A rover's camera head sits on a plate at the top of an aluminium tube mast. What joins plate and tube is still missing.

From the tube's upper end, on its axis: the tube is 45 mm outside with 2 mm walls, cut square and anodised, with nothing inside its top 300 mm. The plate's underside is 34 mm above the end. The plate has four 5.5 mm holes on a 35 mm circle, countersunk from above for M5 × 16 screws, and is 6 mm thick. Four more screws are put into the plate from below, 41 mm from the axis, and need a straight key.

The head weighs 3.5 kg with its spare sensor, centred about 150 mm above the plate. On a 25° slope, doubled for jolts, it bends the joint with 5.5 N m; panning twists it with up to 4 N m. The plate must come off, the tube joint need not. Two a year.

The tube's wall is too thin for threads, so a turned plug fills its end and carries the plate. It is 6061-T6 bar, turned and then tapped on the mill, and bonded into the tube, since that joint stays closed.

The spigot is 40.6 mm across in a 41 mm bore, which leaves 0.2 mm all round for adhesive. It goes 36 mm deep. The 4 N m of panning puts only 4,000 / (π × 40.6 × 36 × 20.3) = 0.04 MPa of shear on the bond.

A bead of 53 mm diameter and 5 mm height sits on the tube's end and covers its cut edge. Above it a 48 mm collar makes up the 34 mm to the plate. The bead's edge is 26.5 mm from the axis, well clear of the keys at 41 mm.

Four M5 threads, 12 mm deep, take the 10 mm of screw below the plate. A 22 mm bore saves weight and leaves 4 mm of metal on both sides of them.

The part in CadQuery (millimetres):

```python
"""Mast plug: z up from the plate's underside, so the tube's upper end is at z = -34."""

import cadquery as cq

PLUG_PLAY = 0.4  # on the diameter: 0.2 all round, which the adhesive fills
PITCH = {5: 0.8}

MAST_D = 45
MAST_WALL = 2
COLLAR_D, COLLAR_H, BEAD_D, BEAD_H = 48, 34, 53, 5
MAST_SPIGOT = MAST_D - 2 * MAST_WALL - PLUG_PLAY

collar = cq.Workplane("XY").circle(COLLAR_D / 2).extrude(-COLLAR_H).faces(">Z").edges().chamfer(0.5)
bead = (
    cq.Workplane("XY")
    .workplane(offset=-COLLAR_H)
    .circle(BEAD_D / 2)
    .extrude(BEAD_H)
    .edges("%CIRCLE")
    .chamfer(0.5)
)
spigot = (
    cq.Workplane("XY")
    .workplane(offset=-COLLAR_H)
    .circle(MAST_SPIGOT / 2)
    .extrude(-36)
    .faces("<Z")
    .edges()
    .chamfer(1)
)

# Cable bore, chamfered at both ends
plug = (
    collar.union(bead)
    .union(spigot)
    .faces(">Z")
    .workplane(origin=(0, 0, 0))
    .hole(22)
    .edges(cq.selectors.RadiusNthSelector(0))
    .chamfer(0.5)
)

# Four M5 threads, 12 deep, with the tapping drill running on below
result = (
    plug.faces(">Z")
    .workplane(origin=(0, 0, 0))
    .polarArray(35 / 2, 0, 360, 4)
    .hole(5, 12)
    .faces(">Z")
    .workplane(origin=(0, 0, 0))
    .polarArray(35 / 2, 0, 360, 4)
    .hole(5 - PITCH[5], 12 + 2.5 * PITCH[5])
)
```
